Inside a robot's forearm a tube of 54 mm turns by 168° each way, and a braided harness 8.5 mm thick follows it in a loose loop that must be kept off the gears and the motor around it. The housing for this loop, needed 500 times a year, sits on three bosses with M4 threads on a 95 mm circle round the tube's axis, at −20°, 100° and 220°, and is fixed with button-head screws 7.6 mm across; a motor's flat side lies 56 mm from the axis, and a cover closes the room 104 mm from the bosses. The harness arrives from outside at 180° near the cover, is tied down there, and leaves along the tube through the plane of the bosses, within 37 mm of the axis.

The harness rubs along this wall at every turn, so I choose acetal, which is smooth and needs no coating. The shape is a round cup, turned from bar, with its openings milled and drilled afterwards.

Two neighbours fix the wall. The motor allows a radius of 56 mm, and the screw heads reach out to 47.5 + 3.8 = 51.3. An outside diameter of 110 with a 3 mm wall clears both, by about 1 mm and 0.7 mm. Between wall and tube 25 mm remain for the loop.

The floor is 4 mm thick, with an 80 mm hole for tube and harness. At 98 mm length the rim ends 6 mm short of the cover. A notch in the rim, 40 wide and 20 deep, lets the harness in at 180°, and two 6 mm holes at 220° take the tie that anchors it. Sharp edges on the notch would chafe the braid where the harness bends over them, so they are rounded to 1 mm, inside and outside, which leaves 1 mm of flat on the 3 mm wall. The notch's two lower corners have a radius of 3 mm, as a 6 mm cutter leaves them, and the rounding runs on through them.

The part in build123d (millimetres):

```python
"""Cable drum."""

from math import acos, cos, radians, sin, tan
from typing import NamedTuple
from build123d import *

def polar(r, angle):
    return r * cos(radians(angle)), r * sin(radians(angle))


def circle(d, count, first=0.0):
    """Points evenly spaced on a bolt circle."""
    return [polar(d / 2, first + 360 * k / count) for k in range(count)]


def at(origin, normal, across=None):
    """A place whose z is the normal of a face."""
    return Plane(origin, across or (Y if abs(normal[0]) > 0.999 else X), normal).location


X = (1, 0, 0)
Y = (0, 1, 0)
FLIP = Rot(180, 0, 0)
BELOW = (Align.CENTER, Align.CENTER, Align.MAX)
CUT = Mode.SUBTRACT
PITCH = {3: 0.5, 4: 0.7, 5: 0.8, 6: 1, 8: 1.25, 10: 1.5, 12: 1.75, 16: 2, 24: 1.5, 36: 2}
LEAD = 0.5  # lead-in chamfer


class Holes(NamedTuple):
    """Like holes in one face.
    kind: clear (through), blind, tap (blind), tap through, ream (through), dowel (reamed, blind), sink (flat floor),
    bored (flat floor, sized) or fit (bored, with a lead-in)."""
    face: Location
    d: float
    depth: float
    kind: str = "clear"
    points: tuple = ((0, 0),)

    def places(self, lift=0.0):
        return [self.face * Pos(x, y, lift) for x, y in self.points]

    def floors(self):
        return self.places(-self.depth)

    def under(self, d, depth, kind="clear"):
        """Smaller holes that go on from the floors of these."""
        return Holes(self.face * Pos(0, 0, -self.depth), d, depth, kind, self.points)

    def threads(self):
        return [{"male": False, "d": self.d, "pitch": PITCH[self.d], "from": a.position, "to": b.position}
                for a, b in zip(self.places(), self.floors())]


CABLE_DRUM_D, CABLE_DRUM_WALL, CABLE_DRUM_LENGTH, CABLE_DRUM_FLOOR, CABLE_DRUM_HOLE = 110, 3, 98, 4, 80
CABLE_DRUM_SCREWS, CABLE_DRUM_WINDOW = circle(95, 3, -20), (40, 20)
CABLE_DRUM_CORNER, CABLE_DRUM_EDGE = 3, 1  # radii of the notch's lower corners and of its edges


def outline(corners):
    """A polygon; a third number rounds that corner."""
    bends = []
    for before, (x, y, *radius), after in zip([corners[-1], *corners], corners, [*corners[1:], corners[0]]):
        corner = Vector(x, y)
        if radius:
            back, on = ((Vector(c[:2]) - corner).normalized() for c in (before, after))
            r, half = radius[0], acos(back.dot(on)) / 2
            bends.append([corner + back * (r / tan(half)), corner + (back + on).normalized() * (r / sin(half) - r),
                          corner + on * (r / tan(half))])
        else:
            bends.append([corner])
    with BuildSketch() as sketch:
        with BuildLine():
            for bend, following in zip(bends, [*bends[1:], bends[0]]):
                if len(bend) > 1:
                    ThreePointArc(*bend)
                Line(bend[-1], following[0])
        make_face()
    return sketch.sketch


def turn(profile, place=Location(), mode=Mode.ADD):
    """Revolves a profile (r, z) about the z axis of a place."""
    revolve(place * (Plane.XZ * outline(profile)), Axis(place.position, place.z_axis.direction), mode=mode)


def drill(*rows):
    """Cuts rows of holes; a blind thread has its tap drill three pitches deeper."""
    for row in rows:
        r, z = row.d / 2, -row.depth
        profile = [(0, 0), (r + LEAD, 0), (r, -LEAD)] if row.kind == "fit" else [(0, 0), (r, 0)]
        if row.kind == "tap":
            core, floor = r - PITCH[row.d] / 2, z - 3 * PITCH[row.d]
            profile += [(r, z), (core, z), (core, floor), (0, floor - core * tan(radians(31)))]
        elif row.kind == "dowel":
            profile += [(r, z), (r - 0.1, z), (r - 0.1, z - 0.6), (0, z - 0.6 - (r - 0.1) * tan(radians(20)))]
        else:
            profile += [(r, z), (0, z - r * tan(radians(31)) * (row.kind == "blind"))]
        with BuildPart() as tool:
            turn(profile)
        add([place * tool.part for place in row.places()], mode=CUT)


CABLE_DRUM_PROFILE = [(CABLE_DRUM_HOLE / 2, 0), (CABLE_DRUM_D / 2, 0), (CABLE_DRUM_D / 2, CABLE_DRUM_LENGTH),
                      (CABLE_DRUM_D / 2 - CABLE_DRUM_WALL, CABLE_DRUM_LENGTH),
                      (CABLE_DRUM_D / 2 - CABLE_DRUM_WALL, CABLE_DRUM_FLOOR), (CABLE_DRUM_HOLE / 2, CABLE_DRUM_FLOOR)]
CABLE_DRUM_HOLES = Holes(FLIP, 4.5, CABLE_DRUM_FLOOR, "clear", [(x, -y) for x, y in CABLE_DRUM_SCREWS])
CABLE_DRUM_TIE = Holes(Rot(0, 0, 220) * at((CABLE_DRUM_D / 2, 0, CABLE_DRUM_LENGTH - 11), X), 6, CABLE_DRUM_WALL + 1, "clear",
                       [(0, -5), (0, 5)])

with BuildPart() as drum:  # the harness rolls in here as the tube turns
    turn(CABLE_DRUM_PROFILE)
    with Locations((-CABLE_DRUM_D / 2, 0, CABLE_DRUM_LENGTH)):
        Box(30, *CABLE_DRUM_WINDOW, align=BELOW, mode=CUT)
    sill = CABLE_DRUM_LENGTH - CABLE_DRUM_WINDOW[1]
    fillet(drum.edges().filter_by(Axis.X).filter_by_position(Axis.Z, sill - 1, sill + 1), CABLE_DRUM_CORNER)
    # the notch's edges are rounded inside and outside, so that they don't chafe the braid
    fillet(drum.edges().filter_by_position(Axis.Z, sill - 1, CABLE_DRUM_LENGTH - 1).filter_by(Axis.X, reverse=True), CABLE_DRUM_EDGE)
    drill(CABLE_DRUM_HOLES, CABLE_DRUM_TIE)

result = drum.part
```
